- What the owner holds when cranking a boat winch, often with wet, bare hands. It must spin freely so that it does not rub the palm.
- It turns on a fixed steel spindle. From the crank arm's face, the spindle is 11 mm across up to 94 mm, widens to 12.6 mm between 96 and 101 mm, and ends in a head 16 mm across and 5 mm high.
- The head keeps the grip on, and must not touch the hand.
- Hand force: up to 158 N sideways, before the winch's own friction, which adds to it.
- Sun, salt water and sand; no lubrication after assembly.
- 60,000 a year.

Polypropylene runs on steel without grease and takes up no water. Black pigment helps it to stand the sun. At this volume it is injection moulded.

The grip is 109 mm long, for a whole hand, and grows from 19 to 25 mm toward its outer end, so the hand does not slide off. Three ring grooves, 0.9 mm deep, add hold. The mould parts along the axis, so they release.

One long core leaves from the outer end. The bore therefore widens from 11.3 to 13 mm, and follows the spindle with about 0.3 mm of play at both bearing places. The core leaves four ribs. They carry the spindle and seat its head, and keep the wall round them at about 3 to 4 mm, less under the grooves.

A 9 mm recess sinks the head 3.5 mm below the end. End play is 1 mm in all.

CAD program (CadQuery, mm):

```python
"""Grip. z = 0 is its inner end, 0.5 mm off the crank arm's face in the middle of the end play; z runs outward."""

import cadquery as cq

GRIP_L = 109
GRIP_D = 19
GRIP_END_D = 25
GRIP_GROOVES = 3
GRIP_BORE, GRIP_MOUTH, GRIP_RECESS, RIB_T, RIB_BORE = 11.3, 17, 9, 2.5, 13  # inside


def grip_outside():
    grip = (
        cq.Workplane("XZ")
        .polyline([(0, 0), (GRIP_D / 2, 0), (GRIP_END_D / 2, GRIP_L), (0, GRIP_L)])
        .close()
        .revolve(360, (0, 0, 0), (0, 1, 0))
    )
    grip = grip.faces("<Z").edges().fillet(1.5)
    grip = grip.faces(">Z").edges().fillet(3)
    for k in range(1, GRIP_GROOVES + 1):
        share = k / (GRIP_GROOVES + 1)
        groove = (
            cq.Workplane("XZ")
            .moveTo((GRIP_D + share * (GRIP_END_D - GRIP_D)) / 2 + 0.5, share * GRIP_L)
            .circle(1.4)
            .revolve(360, (0, 0, 0), (0, 1, 0))
        )
        grip = grip.cut(groove)
    return grip


def room_section(bore, core, rib):
    """The bore with four lobes between the ribs, its inner corners rounded."""
    r = bore / 2
    return (
        cq.Sketch()
        .circle(core / 2)
        .rect(GRIP_END_D, rib, mode="s")
        .rect(rib, GRIP_END_D, mode="s")
        .circle(r)
        .clean()
        .reset()
        .vertices(cq.selectors.BoxSelector((-r, -r, -1), (r, r, 1)))
        .fillet(0.5)
        .reset()
    )


def grip_room():
    """The cored room in the grip; the four ribs that it leaves ride on the spindle and seat its head."""
    floor = GRIP_L - GRIP_RECESS
    lower = room_section(GRIP_BORE, GRIP_BORE + 1.5, RIB_T + 2)
    upper = room_section(RIB_BORE, GRIP_MOUTH - 0.7, RIB_T)
    room = (
        cq.Workplane("XY")
        .placeSketch(lower, upper.moved(cq.Location(cq.Vector(0, 0, floor))))
        .loft(ruled=True)
    )
    recess = cq.Solid.makeCone(
        GRIP_MOUTH / 2 - 0.2, GRIP_MOUTH / 2, GRIP_RECESS, pnt=cq.Vector(0, 0, floor)
    )
    return room.union(cq.Workplane(obj=recess))


result = grip_outside().cut(grip_room())
```
